Under a prosthetic forearm, a removable panel (150 a year, IP22) carries battery, boards and buttons, but none of the hand's load. In mm from the elbow axis, x forward and z up, it fills the shell's window from x 7 to 184.5, below z −14.5 (−9.5 in front), flush with a 1.8 skin, on M3 inserts at (41, 0, −3.5), (98, 0, −3.5) and (177, 0, −33). The pack, 85 × 59 × 22, starts at x 34 with its top at z −12, behind a clip-on door from x 12 to 127, 66.6 wide. The main board's M2 screws stand at x 134 and 166.5, y ±17.5, z −10.7; the button board's at x 22.5, y ±18.5, z −28.3, with switches at x 21, y ±8.3 and a lamp at x 27.5. The pack plugs onto a socket, 23 wide, that hangs under the main board from x 113.8 to 122.9, down to z −19.7. A 12.6 wheel at x 61, z −5.4, y −14.2 to −21.7, must be reached through the empty bay. Beside the elbow the upper arm's two domed cheeks, one with a dial, swing past the panel: they reach 30.6 from the axis, from y ±29.3 outward.

One piece has to be outer skin, battery bay and board carrier, with catches and hollows that face several ways. Sintered PA12 makes all of that without a mould, which 150 a year would hardly repay.

The skin is 1.8 mm thick, like the shell's. Along the straight seams a 1.2 mm lip rises 3 mm behind the shell, so that drips have no straight way in. The bay is an arch with a 1.2 mm wall and 0.3 mm of play on each side of the pack. Its elbow end leans back by 6°, so that the pack can pivot out. An opening 24 mm wide at its other end lets the main board's socket in.

A window of 16 × 12.5 mm in the bay's roof lets a finger turn the wheel once the pack is out. The boards stand on bosses and a deck, with 3 mm holes for M2 inserts. The deck has a stepped well for each button, which keeps it captive, and a hole for the lamp's light. Slots and ledges at the ends of the door's opening take its tabs and clip.

The lengthwise rib under the main board ends at x 170. The shell's pad round the front insert begins at x 171, and the rib stands 3 mm higher than the pad's face. With no gap there, a rib sintered slightly long would keep the panel from seating; the 1 mm between them prevents that.

CAD program (CadQuery, mm):

```python
"""Underside panel. Holds the battery bay, the main board and the buttons."""

import math
import cadquery as cq

FOREARM_LENGTH, WRIST_D, WRIST_Z = 273, 50, -9  # takes a 50 mm quick-disconnect wrist or rotator
SEAM = 0.3
WALL = 1.8
WRIST_ROW = (WRIST_D / 2, WRIST_Z - WRIST_D / 2, WRIST_Z + WRIST_D / 2, WRIST_Z, 2, 2, 0)
FOREARM_ROWS = (
    (-8, 38, -36.5, 7.5, -13, 5, 3.2, 0),
    (12, 39, -37, 7.5, -13, 5, 3.2, 0),
    (28, 39.5, -37, 8, -13, 5, 3.4, 1.5),
    (41, 39, -37, 13, -13, 4.8, 3.6, 8.3),
    (54, 38.5, -37, 20, -13, 4.4, 3.7, 17.3),
    (72, 38.5, -37, 26, -13, 3.7, 3.7, 9),
    (95, 41.5, -37, 31, -12, 2.6, 3.4, 1),
    (120, 40.5, -38, 29.5, -11, 2.35, 2.9, 0),
    (150, 36, -39, 24.5, -10, 2.2, 2.4, 0),
    (180, 31.5, -38.5, 20.5, -9.5, 2.05, 2.1, 0),
    (210, 27.5, -36.5, 17, -9, 2, 2, 0),
    (242, 25.5, -35, 16.5, -9, 2, 2, 0),
    (FOREARM_LENGTH, *WRIST_ROW),
)
PANEL_END, PANEL_SEAM_Z = 184.5, -14.5
DOOR_X, DOOR_HALF, DOOR_TOP, DOOR_CORNER = (12, 127), 33.3, -26, 7
DOOR_TAB_Y = 20
DOOR_TAB_W = 7
CLIP_W = 24
CATCH_Z = -34.4
CATCH_OVERLAP = 0.9
NAIL_NOTCH_D = 10
BUTTON_X = 21
BUTTON_Y = 8.3
BUTTON_D = 9.3
DECK_Z, DECK_FLOOR_Z, LAMP_X = -28.3, -33.8, 27.5  # button deck
RIB = 1.2
CHEEK_RINGS = ((29.3, 29.4, 1.2), (32.5, 27.8, 1.1), (35.5, 25.9, 0.8), (37.8, 24, 0.4), (39.3, 22.3, 0))  # station, radius, shift
CHEEK_R = CHEEK_RINGS[-1][1]
COVER_HALF = 29
DIAL_FACE = 44.8
BOSS_X = (41, 106)
BOSS_W = 9.5
BOSS_SEAT_Z = -8
BOSS_TOP_Z = -3.5
LOCK_AT = (61, -5.4)
WHEEL = (14.2, 21.7)
PACK, PACK_X, PACK_TOP, PACK_PLAY = (85, 59, 22), 34, -12, 0.3  # three-cell smart pack with a five-way blade socket
BAY_WALL = 1.2
BAY_ROOF = -10.7
BAY_SLOPE = 6
WHEEL_WINDOW = (16, 12.5)  # in the bay's roof: with the pack out, a finger turns the wheel
BAY_SCREW_X = (BOSS_X[0], 98)
NOSE_SCREW_X = 177
NOSE_PAD_Z = -33
MAIN_X = 141
MAIN_HOLES = ((-7, -17.5), (-7, 17.5), (25.5, -17.5), (25.5, 17.5))
KEYS_X = 22.5
KEYS_HOLE_Y = 18.5
COUNTERSUNK = {1.6: (3.2, 0.8, 0.9), 2: (4.48, 1.24, 1.3), 2.5: (5.6, 1.55, 1.5), 3: (6.72, 1.86, 2)}
CLEAR = {1.6: 1.8, 2: 2.4, 2.5: 2.9, 3: 3.4, 4: 4.5}


def polar(r, angle):
    return r * math.cos(math.radians(angle)), r * math.sin(math.radians(angle))


def span(xs, ys, zs):
    """A block between two values on each axis."""
    center = tuple(sum(pair) / 2 for pair in (xs, ys, zs))
    return cq.Workplane("XY", origin=center).box(*(abs(b - a) for a, b in (xs, ys, zs)))


def rounds(z, points, d, depth):
    """Cylinders that go down from that station."""
    return cq.Workplane("XY", origin=(0, 0, z)).pushPoints(points).circle(d / 2).extrude(-depth)


def countersink(d, depth):
    """A screw's hole, up from the origin, with room for its head to come in from below."""
    hole, head = CLEAR[d] / 2, COUNTERSUNK[d][0] / 2
    return (
        cq.Workplane("XZ")
        .polyline([(0, -depth), (head, -depth), (head, 0), (hole, head - hole), (hole, depth), (0, depth)])
        .close()
        .revolve(360, (0, 0, 0), (0, 1, 0))
    )


def faired(rows):
    """Twice as many rows, on the fair curve (a cubic B-spline) that the given ones control."""
    ends = [[2 * a - b for a, b in zip(rows[i], rows[k])] for i, k in ((0, 1), (-1, -2))]
    net, out = [ends[0], *rows, ends[1], ends[1]], []
    for k in range(2 * len(rows) - 1):
        weights = (1, 23, 23, 1) if k % 2 else (8, 32, 8, 0)
        out.append([sum(w * v for w, v in zip(weights, column)) / 48 for column in zip(*net[k // 2:k // 2 + 4])])
    return out


def section(half, low, high, mid, full_high, full_low, scoop, count=18):
    """Evenly spaced points round one section. Fullness 2 is an ellipse, 5 nearly square."""
    fine = []
    for k in range(361):
        c, s = polar(1, k / 2 - 90)
        full, rise = (full_high, high - mid) if s > 0 else (full_low, low - mid)
        across = abs(c) ** (2 / full)
        fine.append(cq.Vector(half * across, mid + rise * abs(s) ** (2 / full) - (s > 0) * scoop * math.cos(math.pi / 2 * across**2) ** 2))
    run = [0]
    for a, b in zip(fine, fine[1:]):
        run.append(run[-1] + (b - a).Length)
    side = []
    for k in range(1, count):
        s = run[-1] * k / count
        i = max(j for j, length in enumerate(run) if length <= s)
        side.append(fine[i] + (fine[i + 1] - fine[i]) * ((s - run[i]) / (run[i + 1] - run[i])))
    return [cq.Vector(0, fine[0].y), *side, cq.Vector(0, fine[-1].y), *(cq.Vector(-p.x, p.y) for p in reversed(side))]


def skin(wall=0.0):
    """The smooth solid through the rows, or the room that lies a wall inside it and runs past both ends."""
    rows = faired(FOREARM_ROWS)
    rings, wires = [section(*row[1:]) for row in rows], []
    for k, (row, ring) in enumerate(zip(rows, rings)):
        a, b, points = max(k - 1, 0), min(k + 1, len(rows) - 1), []
        station = row[0] + bool(wall) * ((k == len(rows) - 1) - (k == 0))
        for i, p in enumerate(ring):
            way = (ring[(i + 1) % len(ring)] - ring[i - 1]).normalized()
            out = cq.Vector(way.y, -way.x)
            slope = (rings[b][i] - rings[a][i]).dot(out) / (rows[b][0] - rows[a][0])
            q = p - out * (wall * math.hypot(1, slope))
            points.append(cq.Vector(station, q.x, q.y))
        edge = cq.Edge.makeSpline(points, periodic=True, parameters=[float(n) for n in range(len(points) + 1)])
        wires.append(cq.Wire.assembleEdges([edge]))
    return cq.Workplane(obj=cq.Solid.makeLoft(wires))


def cheek_relief():
    """The room that the two cheeks and the dial take as the forearm swings round them."""
    flank = [(-r - shift - 0.5, y) for y, r, shift in CHEEK_RINGS]
    cheek = (
        cq.Workplane("XY")
        .spline(flank)
        .lineTo(-CHEEK_R - 0.5, DIAL_FACE)
        .lineTo(0, DIAL_FACE)
        .lineTo(0, COVER_HALF - 1)
        .lineTo(flank[0][0], COVER_HALF - 1)
        .close()
        .revolve(360, (0, 0, 0), (0, 1, 0))
    )
    return cheek.union(cheek.mirror("XZ"))


def panel_window(gap):
    """The underside panel's share of the forearm, grown by a gap."""
    start, end, seam_z = 7 - gap, PANEL_END + gap, PANEL_SEAM_Z + gap
    return (
        cq.Workplane("XZ", origin=(0, 50, 0))
        .moveTo(start, -34.5)
        .threePointArc((17.5 - gap, -25), (24 - gap, seam_z))
        .lineTo(120, seam_z)
        .tangentArcPoint((end, seam_z + 5), relative=False)
        .lineTo(end, -45)
        .lineTo(start, -45)
        .close()
        .extrude(100)
        .edges(cq.selectors.NearestToPointSelector((end, 0, seam_z + 5)))
        .fillet(6 + gap)
        .edges(cq.selectors.NearestToPointSelector((24 - gap, 0, seam_z)))
        .fillet(2.5 + gap)
    )


def door_window(gap):
    return (
        span((DOOR_X[0] - gap, DOOR_X[1] + gap), (-DOOR_HALF - gap, DOOR_HALF + gap), (DOOR_TOP - 20, DOOR_TOP))
        .edges("|Z")
        .fillet(DOOR_CORNER + gap)
    )


PACK_END, PACK_R = PACK_X + PACK[0], PACK[2] / 2
BAY_X = (PACK_X - 1, PACK_END + 0.4)
BUTTONS, KEYS_SCREWS = [(BUTTON_X, way * BUTTON_Y) for way in (-1, 1)], [(KEYS_X, way * KEYS_HOLE_Y) for way in (-1, 1)]
MAIN_SCREWS = [(MAIN_X + x, y) for x, y in MAIN_HOLES]
BAY_CEILING, BAY_SEAT_Z, NOSE_SEAT_Z = PACK_TOP + 0.1, BOSS_SEAT_Z, -37.8
LEDGE_X = DOOR_X[1] + SEAM / 2


def bay_block(grown):
    """An arch along X with the pack's round edges, open downward."""
    half = PACK[1] / 2 + PACK_PLAY + grown
    top, back, front = BAY_CEILING + grown, BAY_X[0] - grown, BAY_X[1] + grown
    lean = math.tan(math.radians(BAY_SLOPE))
    return (
        cq.Workplane("XZ", origin=(0, half, 0))
        .polyline([(back + grown * lean, top), (front, top), (front, top - 60), (back + (grown - 60) * lean, top - 60)])
        .close()
        .extrude(2 * half)
        .edges("|X and >Z")
        .fillet(PACK_R + grown)
    )


lip = span((36, 150), (-50, 50), (PANEL_SEAM_Z - 3, PANEL_SEAM_Z + 3))

fittings = bay_block(BAY_WALL)
fittings = fittings.union(span((0, DOOR_X[1] + NAIL_NOTCH_D / 2 + 1.5), (-DOOR_HALF, DOOR_HALF), (-45, DECK_Z)))
for way in (-1, 1):
    fittings = fittings.union(span((0, DOOR_X[1]), (way * PACK[1] / 2, way * 45), (-45, DOOR_TOP)))
fittings = (
    fittings
    .union(span((BAY_X[1], DOOR_X[1] + 2.8), (-CLIP_W / 2 - 2, CLIP_W / 2 + 2), (-45, -21.5)))
    .union(rounds(BOSS_TOP_Z, [(x, 0) for x in BAY_SCREW_X], BOSS_W, BOSS_TOP_Z - BAY_CEILING))
    .union(rounds(BAY_ROOF, MAIN_SCREWS, 6.4, 30))
    .union(rounds(NOSE_PAD_Z, [(NOSE_SCREW_X, 0)], 9.6, 10))
    .union(span((DOOR_X[1], NOSE_SCREW_X - 7), (-RIB / 2, RIB / 2), (-45, -30)))  # ends 1 short of the shell's pad round the front insert
)
for x in (MAIN_SCREWS[0][0], 150, MAIN_SCREWS[-1][0]):
    fittings = fittings.union(span((x - RIB / 2, x + RIB / 2), (-45, 45), (-45, -27)))

lip_room = skin(WALL + 1.4).intersect(lip)
room = skin(WALL).cut(lip).union(lip_room).cut(fittings)
lining = skin(WALL + 0.2)
inner = (
    lining.intersect(lip)
    .union(fittings)
    .intersect(span((BAY_X[0] - 2, PANEL_END), (-50, 50), (PANEL_SEAM_Z - 3, 0)))
)
door_seat = door_window(SEAM / 2).cut(lining)

panel = (
    skin()
    .intersect(panel_window(-SEAM / 2))
    .union(inner)
    .cut(room)
    .cut(door_seat)
    .cut(cheek_relief())
    .cut(bay_block(0))
)
wheel_ys = [-(sum(WHEEL) + way * WHEEL_WINDOW[1]) / 2 for way in (-1, 1)]
panel = (
    panel
    .cut(span((LOCK_AT[0] - WHEEL_WINDOW[0] / 2, LOCK_AT[0] + WHEEL_WINDOW[0] / 2), wheel_ys, (PANEL_SEAM_Z, 0)))
    .cut(span((PACK_END - 6, PACK_END + 5), (-12, 12), (-20.2, 0)))
    .cut(span((BAY_X[1] + BAY_WALL, LEDGE_X), (-CLIP_W / 2 - 0.5, CLIP_W / 2 + 0.5), (-45, -22.7)))
)
for way in (-1, 1):
    ys = (way * (NAIL_NOTCH_D / 2 + 0.5), way * (CLIP_W / 2 + 0.5))
    panel = panel.cut(span((DOOR_X[1], LEDGE_X + CATCH_OVERLAP + SEAM), ys, (CATCH_Z, -22.7)))
panel = panel.cut(rounds(CATCH_Z, [(DOOR_X[1], 0)], NAIL_NOTCH_D, 10))
for way in (-1, 1):
    ys = (way * (DOOR_TAB_Y - DOOR_TAB_W / 2 - SEAM), way * (DOOR_TAB_Y + DOOR_TAB_W / 2 + SEAM))
    panel = panel.cut(span((DOOR_X[0] - 3, DOOR_X[0] + 4), ys, (-33.2, -31.2)))
    panel = panel.cut(span((DOOR_X[0] - SEAM / 2, DOOR_X[0] + 4), ys, (-40, -32)))
panel = (
    panel
    .cut(rounds(DECK_Z, BUTTONS, BUTTON_D + 2.3, DECK_Z - DECK_FLOOR_Z))
    .cut(rounds(DECK_Z, BUTTONS, BUTTON_D + 0.5, 10))
    .cut(rounds(DECK_Z, [(LAMP_X, 0)], 5, 2))
    .cut(rounds(DECK_Z, [(LAMP_X, 0)], 2.1, 10))
    .cut(rounds(DECK_Z, KEYS_SCREWS, 3, 4.7))
    .cut(rounds(BAY_ROOF, MAIN_SCREWS, 3, 5))
)
for x, z in [(x, BAY_SEAT_Z) for x in BAY_SCREW_X] + [(NOSE_SCREW_X, NOSE_SEAT_Z)]:
    panel = panel.cut(countersink(3, 6).translate((x, 0, z)))

result = panel
```
